Guests see this part first: the gloss white front of a round serving robot, from the slot above its base up to the neck. Coordinates are x across, y to the rear and z from the floor, in mm, from the robot's axis.

- It starts at z 215 and meets the head at z 992. At y 0 it meets a matching rear half.
- Inside, it clears a deck of 256 mm radius at z 228 to 236, a light band of 261 mm radius below that, and a black deck cover of 265.2 mm radius at z 272 to 310, behind y −210. Outside it stays within a radius of 285.
- Frame seats, screwed from inside: (±38, −236) at z 381 and 797; (±205, −140) at z 262.
- A black liner screws to it from the tray side: (±103, −222.5) at z 404, 532, 660, 788 and 916.
- Above z 330 it keeps within 165 mm of the centre line, so that trays stay open at the sides.
- A person may lean on it with 100 N.
- 6,000 a year.

The base must be wrapped for half a circle, while the trays want a narrow front. So the panel is one cylinder of 268.5 mm radius, cut to a waist: a full half ring at the bottom, about 250 mm wide at mid height and 299 at the neck. A single radius lets it meet the rear half and the head without a step.

No screw holds the ends of the half ring at y 0. They run free for about 185 mm past the screws at (±205, −140), and a pull of 1 N would bend a plain end outward by some 3 mm, so the seam with the rear half would show a step. Each end therefore has a finger on its inner side at z 245, which reaches 7 mm past y 0 behind the rear half's wall, 0.3 mm clear of it. The finger is the end of a level rib that runs forward until the curved wall takes it in; a shorter one would lock the panel on the mould's core. The rib is 2.1 mm thick where it leaves the wall and 1.2 at the tip. The rear half's designer is asked for the same at z 260, behind this wall, which is left plain there. Together the fingers keep a step to some 0.3 mm either way.

It is moulded in ABS with a 3 mm wall and drawn forward. All 16 screw bosses point along the draw, so no slides are needed. Four upright ribs stiffen the tall face against leaning. They are only 1.8 mm thick, so that they sink little into the gloss. The bosses need more care: at the foot their walls are about 2.6 mm thick, 87% of the panel's, and on a plain wall they would leave marks that gloss paint shows. So each boss has a groove round its foot, 1 mm deep and about 2 mm wide, in the panel's inner face, and its pilot hole goes equally deep and ends along the wall's curve. The thickest spot, at the waist screws where the wall slants most, is then about 3.6 mm instead of 4.9; behind a rib it is 3.3.

At 777 mm high, the melt reaches both ends only from the middle. The sprue therefore stands on the visible face; its scar is sanded flat and the face painted white. The lower edge turns inward, which hides the wall's end above the slot.

The part in CadQuery (millimetres):

```python
"""Front panel."""

import math
from itertools import accumulate
import cadquery as cq

SIDES = (1, -1)
WALL = 3
THIN_WALL = 2.5
SEAM = 0.6
DRAFT = 1
RIB = 1.8
BOSS_D = 7
BOSS_PILOT = 2.8
SLOT_TOP = 215
BODY_R = 268.5
NECK_Z = 992
LINER_Y = 211
WAIST_EDGE = ((284, 93), (290, 72), (297, 53), (303, 43.5), (310, 38))
PILLAR_EDGE = ((322, 34), (343, 31.3), (375, 29.3), (435, 28.2), (520, 27.8), (620, 27.9), (720, 28.5), (820, 29.8), (910, 31.6))
FRONT_EDGE = (*PILLAR_EDGE, (992, 33.8), (1060, 34), (1130, 24), (1160, 0))
LINER_SCREW_X, LINER_SCREW_Z, LINER_WELL = 103, range(404, 917, 128), 9
WAIST_SCREW = (205, 140, 262)
PANEL_SCREW_X, PANEL_RIBS = 38, (-80, -20, 20, 80)
FOOT_GROOVE = (12, 1)  # round each boss, against sink marks: width across, depth in the wall
FINGER_Z, FINGER_LAP = 245, 7  # at the ends of the half ring: height, reach past y 0
TRAY_H, TIERS = 18, (180, 200, 200)
TRAY_Z = tuple(accumulate((tier + TRAY_H for tier in TIERS), initial=326))
SENSOR_UP = 55
UPRIGHT = (40, 20)
UPRIGHT_Y = LINER_Y + WALL + UPRIGHT[1] / 2
UPRIGHT_BACK = UPRIGHT_Y + UPRIGHT[1] / 2
SHEET_T = 2


def lean(height, degrees=DRAFT):
    return abs(height) * math.tan(math.radians(degrees))


def both_sides(half):
    """Points of the +x half, followed by their mirror images on the way back."""
    return half + [(-p[0], *p[1:]) for p in reversed(half) if abs(p[0]) > 1e-6]


def on_body(radius, degrees, z):
    angle = math.radians(degrees)
    return radius * math.sin(angle), -radius * math.cos(angle), z


def skin(rails):
    """A smooth sheet between two rails, each given for the +x half."""
    rails = [[cq.Vector(*p) for p in both_sides(rail)] for rail in rails]
    guide = rails[-1]
    along = list(accumulate(((b - a).Length for a, b in zip(guide, guide[1:])), initial=0))
    return cq.Face.makeRuledSurface(*[cq.Edge.makeSpline(rail, parameters=along) for rail in rails])


def liner_screws():
    """Where the liner's wells meet the panel's bosses."""
    return [(s * LINER_SCREW_X, -(LINER_Y + LINER_WELL + THIN_WALL), z) for z in LINER_SCREW_Z for s in SIDES]


def panel_screws():
    """Where the panel's bosses meet the cross members and the waist brackets."""
    spots = [(PANEL_SCREW_X, UPRIGHT_BACK + SHEET_T, z + SENSOR_UP) for z in TRAY_Z[::2]] + [WAIST_SCREW]
    return [(s * x, -y, z) for x, y, z in spots for s in SIDES]


def up_to(radius, seats, d, draft):
    """Drafted rounds that grow from the seats as far as a radius about z."""
    rounds = [
        cq.Solid.makeCone(d / 2, d / 2 + lean(45, draft), 45, cq.Vector(*seat), cq.Vector(0, -1, 0))
        for seat in seats
    ]
    return cq.Workplane(obj=cq.Compound.makeCompound(rounds)).intersect(cq.Workplane().cylinder(2400, radius))


top = NECK_Z - SEAM / 2
inside = BODY_R - WALL
groove_floor = inside + FOOT_GROOVE[1]
seats = liner_screws() + panel_screws()

wall = [(BODY_R, top), (BODY_R, SLOT_TOP + 6), (BODY_R - 4, SLOT_TOP), (inside - 3.5, SLOT_TOP + 1.5), (inside, SLOT_TOP + 7), (inside, top)]
half = (
    cq.Workplane("XZ")
    .polyline(wall)
    .close()
    .revolve(360, (0, 0, 0), (0, 1, 0))
    .cut(cq.Workplane(origin=(0, -SEAM / 2, 0)).box(600, 600, 2400, centered=(True, False, True)))
)
cut = skin([[on_body(r, degrees, z) for z, degrees in WAIST_EDGE + FRONT_EDGE] for r in (inside - 10, BODY_R + 10)])
middle = cq.Vector(0, -(BODY_R - 1), 600)
panel = next(solid for solid in half.val().split(cut).Solids() if solid.isInside(middle))

# level ribs that run on behind the rear half's wall; they merge into this one, so that the core draws off
plan = both_sides([(inside - SEAM / 2 - lean(20), 20), (inside - SEAM / 2, -SEAM / 2), (inside + 5, -SEAM / 2), (inside + 5, -60)])
finger_room = cq.Workplane("XY").polyline(plan).close().extrude(300, both=True)
ribs = cq.Workplane("XY")
for s in SIDES:
    finger = (
        cq.Workplane("ZX", origin=(s * inside, -50, FINGER_Z))
        .rect(RIB + 0.4, 8)
        .extrude(50 + FINGER_LAP, taper=0.5)
    )
    ribs = ribs.add(finger.intersect(finger_room))
for x in PANEL_RIBS:
    ribs = ribs.add(
        cq.Workplane("ZX", origin=(x, -(math.sqrt(inside**2 - x**2) + 2), 620))
        .rect(700, RIB)
        .extrude(11, taper=0.6)
    )
ribs = ribs.combine().intersect(cq.Workplane().cylinder(2400, groove_floor + 0.5))

result = (
    cq.Workplane(obj=panel)
    .cut(up_to(groove_floor, seats, FOOT_GROOVE[0], -0.6))  # the bosses stand in these
    .union(up_to(groove_floor + 0.5, seats, BOSS_D, 0.6))
    .union(ribs)
    .cut(up_to(groove_floor, seats, BOSS_PILOT, -0.5))
)
```
